Inside a robot's elbow, this hollow shaft carries the whole forearm and turns it up to 400° either way. Measured from its rear end face, it runs in two taper roller bearings: 80 × 110 × 20 starting at 0.5 mm and 100 × 140 × 25 from 239 to 264 mm. Between them the housing leaves a cast bore of 102 mm.

A gear wheel joins the rear face, with a 54 mm pilot, eight M6 screws on 68 mm and a 6 mm dowel. The forearm joins at 295 mm, with a 100 mm spigot, twelve M8 threads on 120 mm and a dowel. An O-ring of 132 mm bore in the forearm's face seals the joint outside the screws. A lip seal for a 140 mm shaft runs from 276 to 289 mm. Drive tubes up to 39 mm across spin inside, and must stay dry while the bearings run in oil. When the arm stops hard, the front bearing sees about 3 kN m of bending; torque peaks at 400 N m. Yearly need: 1,500.

Bending at the front bearing sizes this shaft. Between the bearings it swells evenly from 80 to 98 mm, which leaves 2 mm a side in the housing's bore. With a 76 mm bore, the waist beside the front bearing has a modulus of 59,000 mm³, and 3 kN m gives 51 N/mm². Ductile iron carries that, and a core forms the widening bore, which drilling from bar could not. Walls stay at 10 mm or more.

After casting, the outside is turned, and the bearing seats and seal track are ground. The seats are 0.04 mm oversize, for a tight fit of the inner rings.

A 20 mm flange, 140 mm across, serves as joint and seal track at once. Its screws enter from behind, so the shoulder ahead of the bearing is kept to 106 mm to clear their heads. Recesses at both pilots hold O-rings that keep the oil out of the bore.

The model, in build123d:

```python
"""Spindle. Its axis is z, with the forearm's end up; the rear end face lies at z = -21."""

from functools import cache
from math import cos, radians, sin, tan
from types import SimpleNamespace as Sizes
from build123d import *

STOCK = 3  # on cast faces that are machined
DRAFT = 1.5
SLOPE = tan(radians(DRAFT))
LEAD_IN = 0.5
TAPER_TIGHT = 0.04
DOWEL_D, DOWEL_FLOAT = 6, 0.5  # a dowel that only clocks a piece stands in a slot, with this much room each way
GROOVE_DEPTH = 1.6
GROOVE_W = 2.5
PITCH = {3: 0.5, 4: 0.7, 5: 0.8, 6: 1, 8: 1.25, 10: 1.5, 12: 1.75, 16: 2}
TAP_DRILL = {3: 2.5, 4: 3.3, 5: 4.2, 6: 5, 8: 6.8, 10: 8.5, 12: 10.2, 16: 14}
CLEAR = {3: 3.4, 4: 4.5, 5: 5.5, 6: 6.6, 8: 9, 10: 11, 12: 13, 16: 17.5}
UP = (0, 0, 1)
DOWN = (0, 0, -1)
LEFT = (0, 1, 0)
FRONT = (1, 0, 0)
TUBE_X = 274
REAR_BEARING_X, FRONT_BEARING_X, SPINDLE_D = -21, 218, 140
SPINDLE_TAPER, SPINDLE_WAIST, SPINDLE_BORE = (10, 170), 98, 76  # it swells evenly from bearing to bearing
TUBE_PCD = 120
WHEEL_4_PCD = 68
TUBE_PILOT = 100
WHEEL_4_PILOT = 54
BEARINGS = {"6001": (12, 28, 8), "6005": (25, 47, 12), "6006": (30, 55, 13), "16007": (35, 62, 9), "61802": (15, 24, 5), "61812": (60, 78, 10), "61907": (35, 55, 10), "32916": (80, 110, 20), "32920": (100, 140, 25)}


def seat(way, x=0, y=0, z=0):
    """A work plane at a point, facing one of the six ways."""
    return Plane((x, y, z), x_dir=LEFT if way[0] else FRONT, z_dir=way)


def polar(r, angle, centre=(0, 0)):
    return centre[0] + r * cos(radians(angle)), centre[1] + r * sin(radians(angle))


def ring(pcd, count, first=0):
    return [polar(pcd / 2, first + 360 * k / count) for k in range(count)]


def oblong(u0, u1, v0, v1, r):
    return [(u0, v0, r), (u1, v0, r), (u1, v1, r), (u0, v1, r)]


def corner_arcs(corners):
    """Start, middle and end of the arc at each corner (u, v, radius) of a closed outline."""
    points = [Vector(c[0], c[1]) for c in corners]
    for k, (corner, p) in enumerate(zip(corners, points)):
        r = corner[2] if len(corner) > 2 else 0
        a, b = (points[k - 1] - p).normalized(), (points[(k + 1) % len(points)] - p).normalized()
        half = radians(a.get_angle(b)) / 2
        yield (p + a * r / tan(half), p + (a + b).normalized() * (r / sin(half) - r), p + b * r / tan(half)) if r else (p, None, p)


def outline(corners):
    """The face inside corners (u, v, radius)."""
    arcs, edges = list(corner_arcs(corners)), []
    for (start, middle, end), following in zip(arcs, arcs[1:] + arcs[:1]):
        if middle is not None:
            edges.append(Edge.make_three_point_arc(start, middle, end))
        if (following[0] - end).length > 1e-6:
            edges.append(Edge.make_line(end, following[0]))
    face = Face(Wire(edges))
    return face if face.normal_at().Z > 0 else outline(corners[::-1])


def grown(corners, by):
    """The outline moved outward by a distance."""
    points = [Vector(c[0], c[1]) for c in corners]
    hand = 1 if sum(a.cross(b).Z for a, b in zip(points, points[1:] + points[:1])) > 0 else -1
    out = []
    for k, (corner, p) in enumerate(zip(corners, points)):
        a, b = (p - points[k - 1]).normalized(), (points[(k + 1) % len(points)] - p).normalized()
        q = p + Vector(a.Y + b.Y, -a.X - b.X) * (hand * by / (1 + a.dot(b)))
        r = corner[2] if len(corner) > 2 else 0
        out.append((q.X, q.Y, max(r + (by if hand * a.cross(b).Z > 0 else -by), 0.5) if r else 0))
    return out


def prism(plane, corners, height, mode=Mode.ADD):
    return extrude(plane * outline(corners), height, dir=plane.z_dir, mode=mode)


def lofted(plane, sections, mode=Mode.ADD, ruled=True):
    """A body through outlines at heights above a plane."""
    return add(Solid.make_loft([plane.offset(height) * outline(corners).outer_wire() for height, corners in sections], ruled), mode=mode)


def drafted(plane, corners, *heights, mode=Mode.ADD):
    """An outline drawn from the parting plane to one side or both, with draft."""
    return lofted(plane, [(h, grown(corners, -abs(h) * SLOPE)) for h in sorted((0, *heights))], mode)


def revolved(plane, corners, mode=Mode.ADD, at=(0, 0)):
    """Corners (radius, height, corner radius) turned about the plane's normal."""
    origin = plane.from_local_coords(at)
    return revolve(Plane(origin, x_dir=plane.x_dir, z_dir=-plane.y_dir) * outline(corners), Axis(origin, plane.z_dir), mode=mode)


def lying(plane, corners, pull):
    """A round body whose axis lies in the parting: its two ends are roofed, for draft along the pull."""
    (r0, z0), (r1, z1) = corners[0][:2], corners[-1][:2]
    with BuildPart() as body:
        revolved(plane, [(0, z0 - 6), (r0, z0 - 6), *corners[1:-1], (r1, z1 + 6), (0, z1 + 6)])
        drafted(Plane(plane.origin, x_dir=plane.z_dir, z_dir=pull), oblong(z0 - r0 * SLOPE, z1 + r1 * SLOPE, -200, 200, 0), -180, 180, mode=Mode.INTERSECT)
    add(body.part)


def steps(z, *runs, inside=False):
    """Points (radius, z) along diameters given as (diameter, up to z), with a lead-in on each edge."""
    points, sign = [], -1 if inside else 1
    for k, (d, end) in enumerate(runs):
        drops = [sign * (d - runs[n][0]) / 2 if 0 <= n < len(runs) else 9 for n in (k - 1, k + 1)]
        a, b = (min(LEAD_IN, 0.6 * drop) if drop > 0 and d else 0 for drop in drops)
        points += [(d / 2 - sign * a, z)] * bool(a) + [(d / 2, z + a), (d / 2, end - b)] + [(d / 2 - sign * b, end)] * bool(b)
        z = end
    return points


def sleeve(d, bore, z0, z1, mode=Mode.ADD):
    return revolved(Plane.XY, oblong(bore / 2, d / 2, z0, z1, 0), mode)


def sink(plane, points, corners):
    """Takes a turned form away at each point."""
    form = revolved(Plane.XY, corners, Mode.PRIVATE).solid()
    add([plane.location * Pos(*at) * form for at in points], mode=Mode.SUBTRACT)


FEATURES = []


def feature(kind, name, plane=Plane.XY, **sizes):
    FEATURES.append(Sizes(kind=kind, name=name, plane=plane, **sizes))


def drill_point(d):
    return d / 2 * tan(radians(20))


def drilled(name, plane, points, d, depth, above=0, reamed=False):
    pilot = d - reamed * (0.2 if d <= 13 else 0.5)
    feature("ream" if reamed else "drill", name, plane, points=points, d=d, depth=depth, above=above, pilot=pilot)
    rest = [(pilot / 2, -depth - 1), (pilot / 2, -depth)] if reamed else []
    sink(plane, points, [(0, -depth - reamed - drill_point(pilot)), *rest, (d / 2, -depth), (d / 2, above), (0, above)])


def tapped(name, plane, points, m, depth, pitch=None, drill_to=None, through=False):
    pilot = m - pitch if pitch else TAP_DRILL[m]
    pitch = pitch or PITCH[m]
    drill_to = drill_to or depth + 3 * pitch
    feature("tap", name, plane, points=points, m=m, depth=depth, pitch=pitch, pilot=pilot, drill_to=drill_to, through=through)
    depth += 2.5 * pitch * through
    sink(plane, points, [(0, -drill_to - drill_point(pilot)), (pilot / 2, -drill_to), (pilot / 2, -depth), (m / 2, -depth), (m / 2, 0), (0, 0)])


def dowel_slot(plane, points, depth=9, toward=(0, 0)):
    """As wide as the dowel, and long toward the pilot or the other dowel that centres the piece."""
    for at in map(Vector, points):
        along, r = (at - Vector(toward)).normalized(), DOWEL_D / 2
        corners = [(*tuple(at + along * u + Vector(-along.Y, along.X) * v)[:2], r) for u, v, _ in oblong(-r - DOWEL_FLOAT, r + DOWEL_FLOAT, -r, r, r)]
        feature("slot", "slot of a dowel", plane, corners=corners, width=DOWEL_D, depth=depth)
        prism(plane.offset(-depth), corners, depth, Mode.SUBTRACT)


def turned_end(name, way, points, inside=False):
    """One end of a casting, turned to a profile that starts on its end face."""
    feature("end", name, way=way, points=points, inside=inside)
    z0, z1 = points[0][1], points[-1][1]
    sleeve(200, 0, z0, z0 + 20 * way, Mode.SUBTRACT)
    far = 0 if inside else 100
    revolved(Plane.XY, [*points, (far, z1), (far, z0)], Mode.SUBTRACT)


TUBE_SCREWS = ring(TUBE_PCD, 12, 15)
WHEEL_4_SCREWS = ring(WHEEL_4_PCD, 8, 22.5)
WHEEL_4_DOWEL = [(WHEEL_4_PCD / 2, 0)]


@cache
def spindle_outside():
    with BuildPart() as spindle:
        lying(Plane.XY, [(43, REAR_BEARING_X - 2), (43, SPINDLE_TAPER[0]), (SPINDLE_WAIST / 2 + STOCK, SPINDLE_TAPER[1]), (56, TUBE_X - 34), (SPINDLE_D / 2 + STOCK, TUBE_X - 23), (SPINDLE_D / 2 + STOCK, TUBE_X + 2)], FRONT)
    return spindle.part


def round_room(corners):
    with BuildPart() as room:
        lying(Plane.XY, corners, FRONT)
    return room.part


def spindle_room():
    return round_room([(24, REAR_BEARING_X - 40), (24, 10, 20), (30, 35, 20), (SPINDLE_BORE / 2, SPINDLE_TAPER[1], 30), (SPINDLE_BORE / 2, TUBE_X + 45)])


start, shoulder = REAR_BEARING_X, FRONT_BEARING_X + BEARINGS["32920"][2]
rear_seat = [*steps(start, (80 + TAPER_TIGHT, 0))[:2], ((80 + TAPER_TIGHT) / 2, SPINDLE_TAPER[0] - 3), (40.3, SPINDLE_TAPER[0])]
waist = [(SPINDLE_WAIST / 2, SPINDLE_TAPER[1]), (SPINDLE_WAIST / 2, FRONT_BEARING_X - 10)]
front_seat = steps(FRONT_BEARING_X - 4, (100 + TAPER_TIGHT, shoulder), (106, TUBE_X - 20), (SPINDLE_D, TUBE_X))[1:-2]
with BuildPart() as spindle:
    add(spindle_outside())
    add(spindle_room(), mode=Mode.SUBTRACT)
    turned_end("seal track", 1, steps(TUBE_X - 26, (SPINDLE_D, TUBE_X))[:0:-1])
    turned_end("seat of the forearm tube", 1, steps(TUBE_X - 6, (TUBE_PILOT, TUBE_X - GROOVE_DEPTH), (TUBE_PILOT + 2 * GROOVE_W, TUBE_X), inside=True)[:0:-1], inside=True)
    turned_end("bearing seats", -1, [*rear_seat, *waist, *front_seat])
    turned_end("seat of the wheel", -1, steps(start, (WHEEL_4_PILOT + 2 * GROOVE_W, start + GROOVE_DEPTH), (WHEEL_4_PILOT, start + 6), inside=True)[:-1], inside=True)
    drilled("screws to the forearm tube", seat(UP, z=TUBE_X), TUBE_SCREWS, CLEAR[8], 21)
    dowel_slot(seat(UP, z=TUBE_X), [(TUBE_PCD / 2, 0)])
    tapped("screws of the wheel", seat(DOWN, z=start), WHEEL_4_SCREWS, 6, 16)
    drilled("dowel of the wheel", seat(DOWN, z=start), WHEEL_4_DOWEL, DOWEL_D, 8, reamed=True)

result = spindle.part
```
